Where a removable wing panel meets the body of an outdoor drone, a gap of 0.8 mm remains between two flat ribs. Water must not run in from above.
- Distances are aft of the aircraft's datum and up from its mid-plane. The panel starts at 54 mm and ends at 548 mm.
- Its top surface is about 33 mm up at 78 mm aft, 52 at 128, 57 at 200, 47 at 288, 25 at 387 and 7 at 495.
- The ribs' flat faces begin 1.3 mm under that surface.
- The seam should still drain at the bottom.
- It must not hold the panel off its seat, and has to survive repeated rigging at -30 °C.
- Two an aircraft, so 2,000 a year.

The gap is small and varies a little, so the seal must be soft. I use soft closed-cell EPDM foam sheet 1.2 mm thick, glued to the panel's rib. It soaks up no water and stays elastic at -30 °C; an open-cell foam would leak at this squeeze. Closing the gap to 0.8 mm squeezes it by a third, which seals without pushing the panel away.

The strip is 4 mm wide and follows the wing's upper line, starting 1.3 mm under the surface where the flat rib faces begin. It runs from 60 to 530 mm aft, close to where the ribs end. A strip from 64 to 498 mm would leave the top of the seam open over the first 10 mm and the last 50, and rain would run in there. The first 6 mm and the last 18 stay open, because the ribs have no flat faces there to squeeze the foam; a little rain can still run in at these ends. The lower side has no strip, so water that gets past can drain.

A straight strip would have to be bent edgewise round the nose and would buckle there. Cutting the curve on a steel-rule die gives the right shape flat, from a cheap tool. The outline serves either wing, turned over.

CAD program (CadQuery, mm):

```python
"""Rain strip. Foam along the top of a panel's root, squeezed by a third in the seam, which drains below."""

import cadquery as cq

HALF_SPAN, SEAM, SEAM_GAP = 1600, 325, 0.8
CENTRE_SKIN, PANEL_SKIN = 1.2, 0.8
BOND, LIP = 0.1, 0.08  # glue line, and each skin's share of the one between them
BELLY = 20
PLAN = [(0, 18, 611, 70, BELLY), (160, 26, 600, 67, BELLY), (SEAM, 54, 548, 57, BELLY), (450, 85, 492, 44, 16), (600, 132, 447, 31, 12),
        (720, 172, 436, 24, 9.5), (850, 217, 458, 20, 8), (1050, 287, 506, 17, 7), (1380, 407, 584, 13, 5.5), (1450, 438, 600, 12, 5),
        (1560, 503, 626, 8.5, 3.8), (HALF_SPAN, 529, 635, 7, 3.2)]
UPPER = [(0, 0), (0, 0.22), (0.04, 0.6), (0.14, 0.95), (0.29, 1.05), (0.47, 0.85), (0.66, 0.45), (0.84, 0.14), (1, 0)]
PANEL_ROOT = SEAM + SEAM_GAP / 2
RAIN_STRIP_W, RAIN_STRIP_T = 4, 1.2


def steps(a, b, count):
    return [a + (b - a) * k / count for k in range(count + 1)]


def station(x):
    """Leading edge, trailing edge, back and belly at x, on fair curves through PLAN."""
    k = min(sum(row[0] <= x for row in PLAN), len(PLAN) - 1) - 1
    h = PLAN[k + 1][0] - PLAN[k][0]
    t = (x - PLAN[k][0]) / h

    def slope(i, c):
        near = PLAN[max(i - 1, 0):i + 2]
        rates = [(b[c] - a[c]) / (b[0] - a[0]) for a, b in zip(near, near[1:])]
        widths = [b[0] - a[0] for a, b in zip(near, near[1:])]
        return 0 if i == 0 or 0 in rates else sum(r * w for r, w in zip(rates, widths[::-1])) / sum(widths)

    return [(1 + 2 * t) * (1 - t) ** 2 * PLAN[k][c] + t * (1 - t) ** 2 * h * slope(k, c) + t * t * (3 - 2 * t) * PLAN[k + 1][c] + t * t * (t - 1) * h * slope(k + 1, c) for c in (1, 2, 3, 4)]


def contour(x, depth, skin):
    """Poles of the upper line of the aerofoil at x, that far under the outer face."""
    lead, trail, back, _ = station(x)
    high = back - skin - LIP
    inner = [cq.Vector(x, lead + skin + u * (trail - lead - skin), LIP + v * high) for u, v in UPPER]
    legs = [(b - a).normalized() for a, b in zip(inner, inner[1:])]
    poles = []
    for point, before, after in zip(inner, [legs[0], *legs], [*legs, cq.Vector(0, 1, 0)]):
        way = (before + after).normalized()
        out = cq.Vector(0, 0, 1) if point is inner[-1] else cq.Vector(0, -way.z, way.y) * (1 / way.dot(before))
        poles.append(point + out * (skin - depth))
    return poles


def curve_point(poles, t):
    """The point at t on the clamped cubic B-spline with these poles."""
    end = len(poles) - 3
    knots = [0] * 3 + list(range(end + 1)) + [end] * 3
    first = min(int(t), end - 1)
    points = poles[first:first + 4]
    for r in (1, 2, 3):
        for j in range(3, r - 1, -1):
            low, high = knots[first + j], knots[first + j + 4 - r]
            a = (t - low) / (high - low)
            points[j] = points[j - 1] * (1 - a) + points[j] * a
    return points[3]


def height(x, y, depth=0):
    """z of the upper surface at (x, y), that far under the outer face."""
    poles = contour(x, depth, PANEL_SKIN)
    low, high = 0, len(poles) - 3
    for _ in range(30):
        mid = (low + high) / 2
        low, high = (mid, high) if curve_point(poles, mid).y < y else (low, mid)
    return curve_point(poles, low).z


lead, trail = station(PANEL_ROOT)[:2]
spots = [lead + 6 + (trail - lead - 24) * t ** 1.7 for t in steps(0, 1, 24)]  # nearly as far as the ribs' flat faces reach

top, bottom = [[(y, height(PANEL_ROOT, y, depth)) for y in spots] for depth in (CENTRE_SKIN + BOND, CENTRE_SKIN + BOND + RAIN_STRIP_W)]

result = (
    cq.Workplane("XY")
    .spline(top)
    .lineTo(*bottom[-1])
    .spline(bottom[::-1])
    .close()
    .extrude(RAIN_STRIP_T)
)
```
